The lower half of a slide-in battery pack for a small quadcopter holds a soft pouch cell and gives two fingers something to pull. From its joint with the lid as z 0 and the aircraft's centre as x, y 0 (nose to −y), the bay is 34.1 mm wide, with its floor at z −6.3, a front stop at y −14.1, and two rails beyond x ±15.65 that rise to z −4.8 and end at y 45; the body's tail is at y 50.3. Inside go a cell of 30 × 50 × 8 mm, its long edges rounded to 2 mm, centred at y 21, on 1 mm tape, and a protection board 28.3 × 10.4 × 1 mm at y −8.5 with a 10 × 5 mm socket facing forward. The lid's latch, 15 mm wide, ends at y 60 with its underside at z 7.9, is pinched down with 4 N and must stop after 2.5 mm; 50,000 a year.

A pouch cell must not be dented, so the case is a closed ABS box with 1 mm walls, welded to its lid at the seam. Flat bulkheads stand before and behind the cell and spread the load on its ends in a crash. Ribs form a slot for the protection board. At 10.4 mm the board is exactly as high as the room, so one slightly over size would hold the seam open in welding: its designer is asked to make it 10.1 mm high, which leaves 0.15 mm above and below. The notches round its socket still keep it at its height.

Outside it is 33.6 mm wide, 0.25 mm a side in the bay. Rebates along the lower edges clear the rails. The pack's upper edges have none, so an upside-down pack meets the rails' ends. Inside, the wall thickens round the rebates to keep its strength. The front edge is ramped to find the bay. Inside, at each front corner, the ramp's wall runs on into the thickened one. If it stopped short, it would leave a slit 0.2 mm wide and 0.7 mm deep, too thin for the mould's steel.

A hollow grip, 15 mm wide with three ribs, stands out to y 60 under the latch, so a pinch frees the pack and the same fingers draw it. A wall at its end rises to z 5.4 and stops the latch after 2.5 mm, before it is overbent. Tabs along the seam locate the lid for welding. They are rooted 0.2 mm deep in the case's walls. Carried straight up, they would overlap the lid's walls by up to 0.16 mm, so above the seam their outer faces are set back to clear them by 0.1 mm. Two flat rims would melt unevenly, so the case's rim carries a ridge 0.3 mm high and 0.4 mm wide at its foot, which melts into the seam. The lid's rim stays flat.

CAD program (CadQuery, mm):

```python
"""Battery case."""

import math
import cadquery as cq

WALL = 1.1
DRAFT = 1
PIN_SLOPE = 0.009  # the least draft, on core pins and slides
LEAD_IN = 0.3
CATCH_PLAY = 0.15  # between the top of the lid's latch and the body's tail wall above it, for the scatter of two mouldings
BELLY_Z = 26
SEAM_Z = 43
FLOOR_Z = BELLY_Z + WALL
PACK_HALF, PACK_FRONT_Y, PACK_REAR_Y, PACK_H, PACK_WALL, PACK_CORNER = 16.8, -14, 48.5, 12.4, 1, 3
PACK_Z = FLOOR_Z + 0.1
PACK_SEAM_Z = PACK_Z + PACK_H / 2
PACK_NOSE_HALF, PACK_NOSE = 13, (2, 1.2)  # lead-in ramps: long, high
KEY_X = 15.4
KEY_H = 1.6
CELL_W = 30
CELL_L = 50
CELL_Y = 21
CELL_PLAY, CELL_LEAD_HALF = 0.3, 1.3
GUARD_BOARD_Y, GUARD_BOARD_T = PACK_FRONT_Y + 5.5, 1
PACK_SOCKET_HALF, PACK_SOCKET_H = 5, 5
LATCH_HALF, LATCH_T, LATCH_ROOT_Y, LATCH_END_Y, LATCH_SWING = 7.5, 1.8, 31, 60, 5
LATCH_TOP = SEAM_Z - CATCH_PLAY - PACK_SEAM_Z  # heights from the pack's seam
LATCH_STOP_Z = LATCH_TOP - LATCH_T - (LATCH_END_Y - LATCH_ROOT_Y) * (math.tan(math.radians(LATCH_SWING)) - PIN_SLOPE)
GRIP_DEPTH, GRIP_RIB_YS, GRIP_RIB_H = 3, (53, 55.5, 58), 0.5
LID_PLAY = 0.1  # between the tabs and the lid's walls
BEAD_H, BEAD_SLOPE = 0.3, 30  # the ridge that melts into the seam


def flat(points):
    return cq.Wire.makePolygon([cq.Vector(*p) for p in points], close=True)


def prism(outline, z0, z1, draft=DRAFT):
    """An outline of the XY plane, full size at z0 and narrowing toward z1."""
    near = outline.moved(cq.Location((0, 0, z0)))
    if not draft:
        return cq.Workplane(obj=cq.Solid.extrudeLinear(near, [], cq.Vector(0, 0, z1 - z0)))
    far = near.offset2D(-abs(z1 - z0) * math.tan(math.radians(draft)), "intersection")[0]
    return cq.Workplane(obj=cq.Solid.makeLoft([near, far.moved(cq.Location((0, 0, z1 - z0)))], True))


def slab(x0, x1, y0, y1, z0, z1, draft=DRAFT):
    """A rib or pocket, full size at z0 and narrowing toward z1."""
    return prism(flat([(x0, y0), (x1, y0), (x1, y1), (x0, y1)]), z0, z1, draft)


def across(profile, x0, x1):
    """An outline of (y, z) drawn along X."""
    return cq.Workplane("YZ", origin=(x0, 0, 0)).polyline(profile).close().extrude(x1 - x0)


def along(profile, y0, y1):
    """An outline of (x, z) drawn along Y."""
    return cq.Workplane("XZ", origin=(0, y0, 0)).polyline(profile).close().extrude(y0 - y1)


def pair(shape):
    return shape.mirror("YZ", union=True)


def pack_plan(inset):
    plan = (
        cq.Workplane("XY", origin=(0, (PACK_FRONT_Y + PACK_REAR_Y) / 2, 0))
        .rect(2 * (PACK_HALF - inset), PACK_REAR_Y - PACK_FRONT_Y - 2 * inset)
        .val()
    )
    return plan.fillet2D(PACK_CORNER - inset, plan.Vertices())


def pack_socket_notch(way):
    return slab(-PACK_SOCKET_HALF - 0.1, PACK_SOCKET_HALF + 0.1, PACK_FRONT_Y - 1, PACK_FRONT_Y + 3, -way * 1.5, way * (PACK_SOCKET_H / 2 + 0.05))


def pack_nose(way, grow=0.0):
    """What the lead-in ramp takes off the front edge; with grow, what the wall behind it takes of the room."""
    (long, high), face = PACK_NOSE, PACK_H / 2
    ramp = [(PACK_FRONT_Y - long, face - 2 * high - grow), (PACK_FRONT_Y + 2 * long, face + high - grow), (PACK_FRONT_Y - long, face + high)]
    side = PACK_NOSE_HALF + 1.3 * grow  # the wall runs on into the thickened one at the rebate, with no slit between them
    return across([(y, way * z) for y, z in ramp], -side, side)


def pack_half(way):
    floor = way * (PACK_H / 2 - PACK_WALL)
    bulkhead_y = CELL_Y - CELL_L / 2 - CELL_PLAY
    half = (
        prism(pack_plan(0), 0, way * PACK_H / 2)
        .faces(">Z" if way > 0 else "<Z")
        .edges()
        .chamfer(LEAD_IN)
        .cut(pack_nose(way))
        .cut(prism(pack_plan(PACK_WALL), 0, floor).cut(pack_nose(way, PACK_WALL + 0.15)))
    )
    for y in (GUARD_BOARD_Y - 0.05 - WALL, GUARD_BOARD_Y + GUARD_BOARD_T + 0.05):  # slot of the protection board
        half = half.union(pair(slab(PACK_HALF - 5, PACK_HALF - 0.5, y, y + WALL, floor, floor - way * 2.8, 0.6)))
    return (
        half
        .union(slab(0.5 - PACK_HALF, PACK_HALF - 0.5, bulkhead_y - 1, bulkhead_y, floor, way * CELL_LEAD_HALF, 0.6))
        .cut(pack_socket_notch(way))
    )


def grip_room():
    return slab(WALL - LATCH_HALF, LATCH_HALF - WALL, PACK_REAR_Y + 0.05, LATCH_END_Y - WALL, 0, WALL - GRIP_DEPTH)


bottom, inner = -PACK_H / 2, PACK_HALF - PACK_WALL
floor, ledge = bottom + PACK_WALL, bottom + KEY_H + PACK_WALL
haunch = [(KEY_X - PACK_WALL - 0.05, floor), (inner + 0.3, floor), (inner + 0.3, ledge), (KEY_X - 0.3, ledge), (KEY_X - PACK_WALL, ledge - 0.8)]
rebate = [(KEY_X - 1.2, PACK_FRONT_Y - 1), (PACK_HALF + 1, PACK_FRONT_Y - 1), (PACK_HALF + 1, PACK_REAR_Y + 1), (KEY_X, PACK_REAR_Y + 1), (KEY_X, PACK_FRONT_Y + 2)]
case = (
    pack_half(-1)
    .union(pair(along(haunch, PACK_FRONT_Y, PACK_REAR_Y).intersect(prism(pack_plan(PACK_WALL - 0.3), 0, floor, 0))))
    .cut(pair(prism(flat(rebate), bottom + KEY_H, bottom, -DRAFT)))
    .union(pair(slab(inner - 1.1, inner + 0.2, GUARD_BOARD_Y + 1.6, GUARD_BOARD_Y + 3.7, ledge - 0.9, 1.2, 0.6)))  # tabs that locate the lid for welding
    .union(pair(slab(7, 10, PACK_FRONT_Y + PACK_WALL - 0.2, PACK_FRONT_Y + PACK_WALL + 1.05, floor, 1.2, 0.6)))
    .union(slab(-CELL_W / 2 + 3, CELL_W / 2 - 3, CELL_Y + CELL_L / 2 + CELL_PLAY, PACK_REAR_Y - PACK_WALL + 0.2, floor, 1.2, 0.6))  # also the flat stop behind the cell
    .cut(prism(pack_plan(0), 0, 2, 0).cut(prism(pack_plan(PACK_WALL + LID_PLAY), 0, 2)))  # sets the tabs back from the lid's walls
    .union(slab(-LATCH_HALF, LATCH_HALF, PACK_REAR_Y - 0.5, LATCH_END_Y, 0, -GRIP_DEPTH))  # grip
    .cut(grip_room())
)
for y in GRIP_RIB_YS:
    case = case.union(slab(1.5 - LATCH_HALF, LATCH_HALF - 1.5, y, y + 1, -GRIP_DEPTH, -GRIP_DEPTH - GRIP_RIB_H))
case = case.union(slab(-LATCH_HALF, LATCH_HALF, LATCH_END_Y - WALL, LATCH_END_Y, 0, LATCH_STOP_Z, 0.6))  # the latch's stop
# the weld's bead, along the middle of the rim and open at the socket
bead = (
    prism(pack_plan(PACK_WALL / 2 - 0.2), 0, BEAD_H, BEAD_SLOPE)
    .cut(prism(pack_plan(PACK_WALL / 2 + 0.03), BEAD_H, 0, BEAD_SLOPE))
    .cut(pack_socket_notch(-1))
)

result = case.union(bead)
```
